- Landing foot under each motor of a 2 kg quadcopter.
- Datum: the motor's axis and the arm's flat underside.
- Four M3 motor screws come up through the foot on a 19 mm circle, at 45° to the arm. Their heads are 5.7 mm across.
- Each screw tightens on a metal spacer, 4.5 mm in diameter and 3 mm long, that stands against the arm inside the foot.
- Screw heads under the body hang 6.5 mm below the arm's underside. In a 1 m/s landing the body sinks up to 6.1 mm further and must not touch the ground.
- Landing load: 82 N on each foot.
- Grass, grit, damp; 0 to 40 °C.
- 200,000 a year.

The height comes first: 6.5 + 6.1 = 12.6 mm is the least that keeps the body off the ground, so the foot is 13 mm high. TPU cushions the landing and stands grit, and it moulds well at this number.

A 21 mm square flange, 3.5 mm thick, lies on the arm. The spacers are 3 mm long, so the screw heads squeeze the flange by 0.5 mm and hold it, while the motor stays clamped metal to metal. The flange's holes are 4.3 mm and grip the 4.5 mm spacers during assembly.

Below it a round boss, 20 mm across at the flange, stands on the ground. Four grooves of 6.4 mm, open at the side, let heads and driver through. About 180 mm² still touches the ground, so 82 N gives roughly 0.5 MPa. A 7 mm bore runs up the middle. The boss, the flange's sides and the grooves have 2° of draft.

The model, in FreeCAD:

```python
"""Foot. The motor's axis is z; the ground is at z = 0 and the arm's underside at z = 13."""

import math
import FreeCAD as App
import Part
from FreeCAD import Vector

FOOT_H = 13
MOTOR_PCD = 19
FOOT_FLANGE, FOOT_FLANGE_T, FOOT_FLANGE_R = 21, 3.5, 3.7
FOOT_D, FOOT_BORE, FOOT_GROOVE_D, FOOT_DRAFT = 20, 7, 6.4, 2
SPACER_D = 4.5
SPACER_GRIP = 0.2


def turned(x, y, angle):
    c, s = math.cos(math.radians(angle)), math.sin(math.radians(angle))
    return x * c - y * s, x * s + y * c


def rounded_square(size, radius, z):
    h = size / 2
    c = h - radius
    m = c + radius * math.sqrt(0.5)
    edges = []
    for k in range(4):
        a, b, mid, end = [
            Vector(*turned(x, y, 90 * k), z)
            for x, y in ((h, -c), (h, c), (m, m), (c, h))
        ]
        edges.append(Part.LineSegment(a, b).toShape())
        edges.append(Part.Arc(b, mid, end).toShape())
    return Part.Wire(edges)


MOTOR_HOLES = [turned(MOTOR_PCD / 2, 0, 45 + 90 * k) for k in range(4)]

boss_h = FOOT_H - FOOT_FLANGE_T
lean = math.tan(math.radians(FOOT_DRAFT))

foot = Part.makeCone(FOOT_D / 2 - lean * boss_h, FOOT_D / 2, boss_h)
for x, y in MOTOR_HOLES:
    foot = foot.cut(Part.makeCone(FOOT_GROOVE_D / 2 + lean * boss_h, FOOT_GROOVE_D / 2, boss_h, Vector(x, y, 0)))

inset = lean * FOOT_FLANGE_T
flange = Part.makeLoft([
    rounded_square(FOOT_FLANGE - 2 * inset, FOOT_FLANGE_R - inset, boss_h),
    rounded_square(FOOT_FLANGE, FOOT_FLANGE_R, FOOT_H),
], True, True)
foot = foot.fuse(flange).removeSplitter()

foot = foot.cut(Part.makeCone(FOOT_BORE / 2, FOOT_BORE / 2 + lean * FOOT_H, FOOT_H))
for x, y in MOTOR_HOLES:
    foot = foot.cut(Part.makeCylinder((SPACER_D - SPACER_GRIP) / 2, FOOT_H, Vector(x, y, 0)))

result = foot
Part.show(result)
```
